This is the left arm of a desk-top robot that answers visitors with karate strikes. Only the shoulder is driven; the arm holds a guard, with the forearm forward. Datum: shoulder axis at the outer face of the servo's disc horn, x outward.

- Horn: 21 mm across, 2.5 thick, with four holes on a 14 mm circle for tapping screws 2.2 x 9.5, driven from the servo's side.
- An M3 screw with a 5.6 mm head holds the horn on its shaft. It is tightened from outside, with the arm in place.
- The torso's flat side lies at x -4. Leave no gap at the joint for a fingertip.
- Fist at least 125 mm from the axis.
- Everything stays within 200 mm of the robot's vertical axis, at x -56.
- Servo torque: 0.3 N m lasting. The arm swings 120 degrees, fast.
- A 15 N knock may hit the side of the fist.
- One is needed a year.

A fast strike from a small servo calls for a light arm, so this is a hollow PLA print, about 60 g by estimate with sparse infill. Its centre of mass lies some 70 mm from the axis, so held level it asks about 0.04 N m, a seventh of what the servo can sustain.

The section is 26 mm square with 7 mm edge radii. It runs 107 mm down and 85 mm forward, at an inside angle of 95 degrees, which puts the fist 142 mm from the axis. A fine groove marks off the fist.

At the shoulder the arm flares to a 41 mm flange. The horn sits 1 mm deep in it, which leaves a 3 mm gap to the torso. The knock bends this joint with 2.1 N m, about 70 N on the worst tapping screw, so the hollow starts only 14 mm below the axis. A 7 mm bore lets a screwdriver through to the centre screw.

The arm prints on its outer side, with layers that run round the elbow. The hollow closes in a gable and needs no support; the shoulder and the rounded edges next to the bed do.

CAD program (CadQuery, mm):

```python
"""Left arm. The origin is the middle of the flange's face; the shoulder axis is x. The brief's datum, the horn's outer face, lies at x 1 here."""

import math
import cadquery as cq

PLAY = 0.2  # a side, round the horn in its seat
LEAD = 0.5  # lead-in chamfer
INSERT_LEAD = 0.3
TAP_L = 9.5
TAP_PILOT = 1.8
DRIVER_BORE = 7  # way in for a horn's centre screw
HORN_D = 21
HORN_PCD = 14
ARM_W, ARM_R, ARM_X = 26, 7, 25  # section, edge radius, flange face to the arm's middle
UPPER_L, FORE_L, FORE_DROOP = 107, 85, 5
SHOULDER_BEND, ELBOW_BEND, FIST_R = 25, 22, 6.5
FIST_SEAM, SEAM_W, SEAM_DEPTH = 7.5, 0.6, 0.3  # fine line round each fist
FLANGE_D, FLANGE_T = 41, 2.5
FLARE = [(2.5, 0.9), (3.8, 0.58), (5.4, 0.32), (7.6, 0.12), (10.5, 0)]  # distance from the flange's face, share of the flare
HORN_SUNK, ARM_WALL, HOLLOW_DROP = 1, 2.4, 14
PLUS_X = (1, 0, 0)
MINUS_X = (-1, 0, 0)
ALONG_FOREARM = cq.Vector(0, -math.cos(math.radians(FORE_DROOP)), -math.sin(math.radians(FORE_DROOP)))


def rounded_square(width, radius):
    return cq.Sketch().rect(width, width).vertices().fillet(radius)


def elbow_outline(top, length, inset=0):
    """The arm seen from the side, from top down and round the elbow, inset from its skin."""
    half, droop = ARM_W / 2 - inset, math.radians(FORE_DROOP)
    along = cq.Vector(-math.cos(droop), -math.sin(droop))
    across = cq.Vector(-math.sin(droop), math.cos(droop))
    elbow = cq.Vector(0, -UPPER_L)
    fist = elbow + along * (length - inset)
    mitre = cq.Vector(-half, half * math.tan(math.pi / 4 - droop / 2))
    outer, inner = elbow - mitre, elbow + mitre
    outline = (
        cq.Sketch()
        .polygon([(-half, top), inner, fist + across * half, fist - across * half, outer, (half, top), (-half, top)])
        .vertices(cq.selectors.NearestToPointSelector(outer.toTuple()))
        .fillet(ELBOW_BEND - inset)
        .reset()
    )
    if inset:
        outline = outline.vertices(cq.selectors.NearestToPointSelector(inner.toTuple())).fillet(inset).reset()
    return outline


def arm_hollow():
    """The room in upper arm and forearm, gabled toward the torso so that it prints without support"""
    half = ARM_W / 2 - ARM_WALL
    levels = [(half, 2 * ARM_WALL), (half - ARM_WALL, ARM_WALL), (-1, ARM_WALL), (-half, ARM_W / 2 - 1)]  # from the arm's middle, inset
    sections = [
        elbow_outline(-HOLLOW_DROP, FORE_L - ARM_WALL, inset).moved(cq.Location(cq.Vector(0, 0, ARM_X + x)))
        for x, inset in levels
    ]
    return cq.Workplane("YZ").placeSketch(*sections).loft(ruled=True)


half, root, joint = ARM_W / 2, FLARE[-1][0], -UPPER_L / 2
hollow = arm_hollow()

shoulder = (
    cq.Workplane("XZ", origin=(0, half, 0))
    .polyline([(root, half), (root, -half), (ARM_X - half, -half), (ARM_X - half, joint), (ARM_X + half, joint), (ARM_X + half, half)])
    .close()
    .extrude(ARM_W)
    .edges("|Y and >X and >Z")
    .fillet(SHOULDER_BEND)
)
elbow = cq.Workplane("YZ", origin=(ARM_X - half, 0, 0)).placeSketch(elbow_outline(joint, FORE_L)).extrude(ARM_W)
arm = shoulder.union(elbow)
arm = arm.edges().filter(lambda edge: abs(edge.Length() - ARM_W) > 1e-3).fillet(ARM_R)
arm = arm.faces("%PLANE").faces("<Y").edges().fillet(FIST_R)

seam_plane = cq.Plane(
    origin=cq.Vector(ARM_X, 0, -UPPER_L) + ALONG_FOREARM * (FORE_L - FIST_SEAM),
    xDir=PLUS_X,
    normal=ALONG_FOREARM,
)
fist_core = (
    cq.Workplane(seam_plane)
    .placeSketch(rounded_square(ARM_W - 2 * SEAM_DEPTH, ARM_R - SEAM_DEPTH))
    .extrude(SEAM_W)
)
seam = cq.Workplane(seam_plane).rect(2 * ARM_W, 2 * ARM_W).extrude(SEAM_W).cut(fist_core)
arm = arm.cut(seam)

flare_sections = [
    rounded_square(
        ARM_W + (FLANGE_D - ARM_W) * share,
        ARM_R + (FLANGE_D / 2 - ARM_R) * share,
    ).moved(cq.Location(cq.Vector(0, 0, x)))
    for x, share in FLARE
]
flare = cq.Workplane("YZ").placeSketch(*flare_sections).loft()
flange = cq.Workplane("YZ").circle(FLANGE_D / 2).extrude(FLANGE_T)
arm = arm.union(flare).union(flange)
arm = arm.faces("<X").edges().chamfer(LEAD)

# seat of the disc horn, its four pilot holes, and the way in for the centre screw
seat = cq.Workplane(cq.Plane(origin=(0, 0, 0), xDir=(0, 1, 0), normal=MINUS_X))
arm = (
    arm.copyWorkplane(seat)
    .hole(HORN_D + 2 * PLAY, HORN_SUNK)
    .faces("<X")
    .edges(cq.selectors.RadiusNthSelector(0))
    .chamfer(INSERT_LEAD)
)
arm = (
    arm.copyWorkplane(seat.workplane(offset=-HORN_SUNK))
    .polarArray(HORN_PCD / 2, 45, 360, 4)
    .cskHole(TAP_PILOT, TAP_PILOT + 2 * INSERT_LEAD, 90, TAP_L - 1)
)
arm = arm.copyWorkplane(seat).hole(DRIVER_BORE, ARM_X + ARM_W)

result = arm.cut(hollow)
```
